Just above the tool of a robot arm, a glowing ring shows the arm's state, and the joint it sits in must be closed to IP54. One part should do both.
- It surrounds a Ø67.8 neck, between two flat metal faces that four screws pull to 4.4 mm apart.
- The lower face ends at Ø72, the upper at Ø71.4 inside a chamfer; the metal above and below is Ø72.
- Light comes from lamps inside, through four channels in the neck, each 6 mm wide and 3 mm high, starting at the upper face.
- The glow must be seen from the side and a little from above and below; the ring may stand out to Ø78.
- No glue: the tool end is opened for service.
- 500 a year.

To seal without glue, the ring must be soft and taller than its gap; to glow, it must pass and spread light. Translucent blue silicone does both, and at 500 a year it is compression moulded.

It is 5.2 mm high when free and is squeezed to 4.4, by 15%, as the four screws close the metal. It bears on the lower face over 2 mm of width, from Ø68 to Ø72, and on the upper over about 1.5 mm. The channels end 1.4 mm above the lower face, so the ring covers them fully.

The bore of Ø68 slips over the neck. The outside is Ø74 and stands 1 mm proud of the metal, so the glow also shows from above and below. Both walls lean by 0.15 mm over the height, to leave the mould.

The model, in OpenSCAD:

```openscad
// Tool light ring.

$fn = 180;

TOOL_RING = [68, 74];
TOOL_RING_FREE = 5.2;

module tool_ring_profile() {
    bore = TOOL_RING[0];
    d = TOOL_RING[1];
    top = TOOL_RING_FREE;
    polygon([
        [bore / 2, 0],
        [d / 2, 0],
        [(d - 0.3) / 2, top],
        [(bore + 0.3) / 2, top]
    ]);
}

rotate_extrude() tool_ring_profile();
```
